A drone's arm folds about an upright pin and must lock at both ends of its swing. Design the thumb lever that does it, for a gloved hand, at no more than 5 N.

All from the arm's axis at the hub's corner, x outward, z up: the lever turns on a 4 mm cross pin at x 18, z 22, between lugs 14.4 apart. A spring 7.5 in diameter stands at x 27 and pushes up with 7.5 N when its top is at z 27.5, and with 1.67 N more for each millimetre that it is pressed down. The arm's sleeve lies below, its top at z 18, ending at x 53.

The hub has a ridge, z 20 to 23.3. With the arm spread, its inner face is at x −6, from y −7.5 to 5.5. With the arm folded, its end face stands beside the lever at y 7.1. The hinge pin is at x 5, y 11, and the rotor's torque and a shoot caught on the arm together twist the arm about it with 12.7 N m.

The hook meets the ridge about 11.7 mm to the side of the hinge pin, so 12.7 N m pulls it with 1.1 kN. The hook reaches 3 mm down the ridge, and its face is centred within 0.2 mm of the cross pin's height, so the pull hardly tries to lift it. The 4 mm neck above the ridge sees about 125 MPa. 7075 is hard enough for an edge that rubs at every fold.

The lever is 14 wide between its lugs. At that width all along, its flank would stand only 0.1 mm from the ridge's end when the arm is folded, and the hook could fail to drop there: the lever slides 0.2 mm either way between its lugs, and the 0.05 mm of play on the cross pin lets it skew by another 0.1 mm at the hook, so the hook could come down 0.2 mm over the ridge. That flank is therefore milled back 0.3 mm along neck and hook, in the same setting as the outline. It clears the ridge's end by at least 0.1 mm wherever the lever lies, so the same hook locks both positions. The folded arm has up to 0.7 mm of play at the hook. A chamfer alone could stick: with the hook up on the ridge, the spring presses it down with less than 4 N, and friction on the cross pin, which carries 13 N, can keep the lever from sliding aside.

The paddle runs out to x 51. The spring acts 9 mm from the pivot and the thumb 33 mm, so it starts to move at 2 N. Fully down, the spring is 4.3 mm shorter and pushes with 14.7 N, which takes a little over 4 N at the tip. Its tip meets the sleeve after 25°, with the hook well clear. The outline is one profile, milled from plate, all but the hook's inner corner. That must be sharp to take the ridge's edge, and a cutter going round the outline would leave its radius there, so it is squared out from below with a flat end mill, in the same setting as the pocket. This round pocket underneath keeps the spring in place.

The part in FreeCAD (millimetres):

```python
"""Latch lever."""

import math

import FreeCAD as App
import Part
from FreeCAD import Vector

SMALL_LEAD_IN = 0.3
RUNNING_PLAY = 0.05  # on the diameter of a hole that turns on a bought pin
RIDGE_X = -6
RIDGE_TOP = 23.3
RIB_TOP = 18
LATCH_X = 18
LATCH_Z = 22
LATCH_PIN_D = 4
LATCH_HUB_R = 3.7
LATCH_W = 14
LATCH_TIP_X = 51
LATCH_TIP_T = 3
LATCH_SWING = 25
HOOK_DEPTH = 3
HOOK_PLAY, LATCH_NECK, LATCH_NAPE_X, LATCH_BELLY, LATCH_THROAT_R = 0.1, 4, 15, (32, 26.5), 3.2
LATCH_RELIEF, LATCH_RELIEF_X = 0.3, 5  # the flank beside the ridge's end is milled back, from the hook's tip to this x
SPRING_X = 27
SPRING_SEAT_D = 8
SPRING_Z1 = 27.5


def polar(r, angle):
    return r * math.cos(math.radians(angle)), r * math.sin(math.radians(angle))


def tangent(point, centre, r, side):
    """Where a line from the point touches the circle; side 1 turns left about the centre."""
    dx, dy = point[0] - centre[0], point[1] - centre[1]
    x, y = polar(r, math.degrees(math.atan2(dy, dx) + side * math.acos(r / math.hypot(dx, dy))))
    return centre[0] + x, centre[1] + y


LATCH_TIP_Z = LATCH_Z + (RIB_TOP - LATCH_Z + (LATCH_TIP_X - LATCH_X) * math.sin(math.radians(LATCH_SWING))) / math.cos(math.radians(LATCH_SWING))  # the tip meets the sleeve when pressed
HOOK_X = RIDGE_X - HOOK_PLAY  # with the arm spread, the hook drops behind the hub's ridge


def latch_side():
    def at(x, z):
        return Vector(x, -LATCH_W / 2, z)

    pivot, hook_z, back_z = (LATCH_X, LATCH_Z), RIDGE_TOP - HOOK_DEPTH, RIDGE_TOP + LATCH_NECK

    # the throat's arc touches the arm's underside and the hub
    throat_z = RIDGE_TOP - LATCH_THROAT_R
    throat_x = LATCH_X - math.sqrt((LATCH_HUB_R + LATCH_THROAT_R) ** 2 - (LATCH_Z - throat_z) ** 2)
    hub_angle = math.degrees(math.atan2(LATCH_Z - throat_z, LATCH_X - throat_x))
    end_x, end_z = polar(LATCH_THROAT_R, hub_angle)
    mid_x, mid_z = polar(LATCH_THROAT_R, (90 + hub_angle) / 2)
    throat_start = at(throat_x, RIDGE_TOP)
    throat_mid = at(throat_x + mid_x, throat_z + mid_z)
    throat_end = at(throat_x + end_x, throat_z + end_z)
    hub_start = at(*tangent(LATCH_BELLY, pivot, LATCH_HUB_R, -1))

    outline = Part.makePolygon([
        throat_start,
        at(HOOK_X, RIDGE_TOP),
        at(HOOK_X, hook_z),
        at(HOOK_X - 3, hook_z),
        at(HOOK_X - 6.5, RIDGE_TOP + 2),
        at(HOOK_X - 4.5, back_z),
        at(LATCH_NAPE_X, back_z),
        at(LATCH_TIP_X, LATCH_TIP_Z + LATCH_TIP_T),
        at(LATCH_TIP_X, LATCH_TIP_Z),
        at(*LATCH_BELLY),
        hub_start,
    ])
    hub = Part.Arc(hub_start, at(LATCH_X, LATCH_Z - LATCH_HUB_R), throat_end).toShape()
    throat = Part.Arc(throat_end, throat_mid, throat_start).toShape()
    return Part.Face(Part.Wire(outline.Edges + [hub, throat]))


lever = latch_side().extrude(Vector(0, LATCH_W, 0))

# with the arm folded, the hook drops clear of the ridge's end
relief = Part.makeBox(2 * LATCH_X, 2 * LATCH_RELIEF, LATCH_Z,
                      Vector(LATCH_RELIEF_X - 2 * LATCH_X, LATCH_W / 2 - LATCH_RELIEF, RIDGE_TOP - LATCH_Z / 2))
lever = lever.cut(relief)

pin_r = (LATCH_PIN_D + RUNNING_PLAY) / 2
pin_hole = Part.makeCylinder(pin_r, LATCH_W + 2, Vector(LATCH_X, -LATCH_W / 2 - 1, LATCH_Z), Vector(0, 1, 0))
lever = lever.cut(pin_hole)
lead_in = Part.makeCone(pin_r, pin_r + SMALL_LEAD_IN, SMALL_LEAD_IN,
                        Vector(LATCH_X, LATCH_W / 2 - SMALL_LEAD_IN, LATCH_Z), Vector(0, 1, 0))
lever = lever.cut(lead_in)

spring_z0 = LATCH_Z - LATCH_HUB_R
spring_seat = Part.makeCylinder(SPRING_SEAT_D / 2, SPRING_Z1 - spring_z0, Vector(SPRING_X, 0, spring_z0))
lever = lever.cut(spring_seat)

result = lever
Part.show(result)
```
